A carbon propeller is clamped to the crank hub of a two-stroke engine by six M5 screws on a 34 mm circle, tightened to about 3 kN each. Its hub is 60 mm across and 24 mm thick, with a 10 mm pilot bore. The engine gives 20 N m at 7,500 rpm, in strong pulses, and the joint carries this by friction. Design the piece that goes between the 8.5 mm screw heads and the carbon, so that the heads don't crush it and the clamping lasts. It turns with the propeller, so it must be balanced and light, and no wider than the hub. Yearly need: 60.

Bare heads would press on 33 mm² each: 3,000 / 33 = 91 MPa on the laminate, which would creep and let the screws go slack. A common plate spreads the same 18 kN over about 2,240 mm², or 8 MPa.

The plate is a 56 mm disc, 5 mm thick, which stays 2 mm inside the hub's edge all round. It is turned from 6061 bar, so it is round and balanced by its making; the six 5.5 mm holes are then drilled in a jig on the 34 mm circle. About 8 mm of metal remains outside each hole. The centre has a 10.1 mm bore, like the hub's pilot. The outer edge has a 1 mm chamfer on the side that faces the air.

The model, in CadQuery:

```python
"""Pusher plate."""

import cadquery as cq

CLEAR = {3: 3.4, 4: 4.5, 5: 5.5, 6: 6.6, 8: 9}
PUSHER_SCREWS = 34
PUSHER_WASHER = (56, 5)
PILOT_D = 10.1

d, thickness = PUSHER_WASHER
result = (
    cq.Workplane("XY")
    .circle(d / 2)
    .extrude(thickness)
    .faces(">Z")
    .edges()
    .chamfer(1)
    .cut(cq.Workplane("XY").circle(PILOT_D / 2).extrude(thickness))
    .cut(
        cq.Workplane("XY")
        .polarArray(PUSHER_SCREWS / 2, 0, 360, 6)
        .circle(CLEAR[5] / 2)
        .extrude(thickness)
    )
)
```
